Please design the seal under a 10.5 kV porcelain bushing, where it stands on the cover of an oil-filled outdoor transformer; 450 a year are needed. About the bushing's axis, the steel seat has a 74 mm hole, the porcelain's tail passing through it is 70 mm and its shoulder above is 98 mm across, and the feet of the surrounding clamp begin at 102 mm. Four M10 studs draw the clamp down until these feet land, which leaves 4 mm between seat and shoulder, and the oil reaches 90 °C and 35 kPa.

The clamp's feet fix the gap at 4 mm, so the thickness decides the squeeze. A ring cut 5 mm thick is pressed by a fifth every time, and tightening the nuts further cannot crush it or overload the porcelain.

The bore is 71 mm, only 0.5 mm clear of the tail all round. The porcelain therefore centres the ring. The outside is 96 mm, 1 mm inside the shoulder's edge all round. Between the 74 mm hole and the ring's outer edge, a band 11 mm wide seals on the steel. The clamp's feet stand 3 mm further out, which gives the rubber some room to bulge.

The oil lifts the bushing with no more than 0.035 MPa x 7,240 mm² = 253 N, far less than four M10 studs can hold. Nitrile withstands mineral oil, and a flat ring can be die-cut from sheet.

CAD program (build123d, mm):

```python
"""LV gasket."""

from math import cos, radians, sin
from build123d import *

SQUEEZE = 1
SEAT_GASKET = 4
SEAT_GASKET_W = 16
LV = dict(
    body=60, shoulder=98, tail=70, tail_l=115, grooves=3, bore=26, neck=38, top=240, metal_cap=0, stem_top=319,
    sheds=5, shed_from=96, shed_pitch=29, shed_d=(130, 108), shed_root=10, droop=4, hole=74, circle=123, studs=4, clamp=150,
)  # tank hole 24/250


def polar(radius, angle):
    return radius * cos(radians(angle)), radius * sin(radians(angle))


def bolt_circle(circle, count=4, start=None):
    """Evenly spaced places, astride the x axis unless a first angle is given."""
    return [polar(circle / 2, (180 / count if start is None else start) + 360 * k / count) for k in range(count)]


def flange(thick, bore, size, corner=None, circle=0, hole=0, count=4, start=None, sunk=0):
    """A flange, gasket or blank: square with round corners, or round if corner is None."""
    with BuildPart() as part:
        with BuildSketch(Plane.XY.offset(-sunk)):
            RectangleRounded(size, size, corner) if corner else Circle(size / 2)
            if bore:
                Circle(bore / 2, mode=Mode.SUBTRACT)
            if hole:
                with Locations(*bolt_circle(circle, count, start)):
                    Circle(hole / 2, mode=Mode.SUBTRACT)
        extrude(amount=thick)
    return part.part


def gasket(gap, bore, size, inset=1, **face):
    """As cut: the faces that close on the gap squeeze it by a fifth to a quarter."""
    return flange(gap + SQUEEZE, bore, size - 2 * inset, sunk=SQUEEZE / 2, **face)


kind = LV

bore = kind["tail"] + 1

result = gasket(SEAT_GASKET, bore, min(kind["shoulder"], bore + 2 * SEAT_GASKET_W))
```
